- Forms each of the four pivots of a car hood hinge: fixed in a bracket, with a link turning on it. 400,000 a year.
- Link side: a dry bush, 12.00 mm bore, lined with 0.25 mm of PTFE tape. It measures 4.7 mm over its flanges; the outer flange is 15.5 mm across.
- Bracket side: 3 mm steel sheet, hole to suit. No more than 2.5 mm may stand out beyond it.
- On the link side, everything stays within 9 mm of the bracket's face.
- Play: none across the pivot, 0.2 mm at most along it. The link must still turn by hand.
- Worst load: 2.8 kN across the pivot, centred 2.4 mm from the bracket.
- Life: 10,000 swings without grease, in rain and road salt.

No play across the pivot means a light squeeze on the lining. The shoulder is ground to 12.024 mm, and 8 µm of zinc brings it to 12.04 mm. That presses the tape by 0.02 mm a side, or 8%. A slim lead, 0.6 mm long, eases it into the bore.

Along the pivot, a 4.8 mm shoulder leaves 0.1 mm over the bush. The shoulder also stops the riveting force from clamping the link: it seats on the bracket with a ledge of 56 mm².

The 17 mm head covers the 15.5 mm flange. With its 2.5 mm height, the rivet reaches 7.3 mm from the bracket.

The tail is 8 mm thick and sees 2.8 kN × 2.4 mm / 50 mm³ = 134 MPa, less than half the yield of cold-headed C10C. That steel is soft enough to form the tail into a 10.5 mm end, 2 mm high. Heading suits a shape made only of steps on one axis.

The model, in OpenSCAD:

```openscad
// Rivet. As set. The shoulder bears on the bracket's back at z = 0. The tail's straight knurl is left off.

$fn = 96;
eps = 0.01;

BRACKET_T = 3;
BUSH_BORE = 12;
BUSH_WALL = 0.5;
EYE_T = 3.7;
PLAY = 0.1;  // along each pivot
// the plated shoulder squeezes the PTFE tape, so that the pivot drags and can't rattle
GRIP = 0.04;
ZINC = 0.008;
// before plating
SHOULDER_D = BUSH_BORE + GRIP - 2 * ZINC;
SHOULDER_L = EYE_T + 2 * BUSH_WALL + PLAY;
// leads the shoulder into the bush
LEAD_L = 0.6;
LEAD_W = 0.2;
HEAD_D = 17;
HEAD_H = 2.5;
HEAD_R = 1;
TAIL_D = 8;
UPSET_D = 10.5;
UPSET_H = 2;
UPSET_R = 1.5;
CUP_D = 4.5;
CUP_DEPTH = 0.8;

// A disc on z = 0 with its top edge rounded.
module rounded_disc(d, h, r) {
    rotate_extrude()
        polygon(concat(
            [[0, 0], [d / 2, 0]],
            [for (a = [0 : 360 / $fn : 90]) [d / 2 - r + r * cos(a), h - r + r * sin(a)]],
            [[0, h]]
        ));
}

// A tail through a bracket, and the cupped end that the orbital riveter forms on it.
module set_tail(cup_d, cup_depth) {
    slope = cup_d / 4 / cup_depth;
    difference() {
        union() {
            children();
            translate([0, 0, -eps])
                cylinder(d = TAIL_D, h = BRACKET_T + 2 * eps);
            translate([0, 0, BRACKET_T])
                rounded_disc(UPSET_D, UPSET_H, UPSET_R);
        }
        translate([0, 0, BRACKET_T + UPSET_H - cup_depth])
            cylinder(r1 = cup_d / 4, r2 = cup_d / 2 + eps * slope, h = cup_depth + eps);
    }
}

module rivet() {
    rotate_extrude()
        polygon([
            [0, -SHOULDER_L - eps],
            [SHOULDER_D / 2, -SHOULDER_L - eps],
            [SHOULDER_D / 2, -LEAD_L],
            [SHOULDER_D / 2 - LEAD_W, 0],
            [0, 0]
        ]);
    // head
    translate([0, 0, -SHOULDER_L])
        mirror([0, 0, 1])
            rounded_disc(HEAD_D, HEAD_H, HEAD_R);
}

set_tail(CUP_D, CUP_DEPTH) rivet();
```
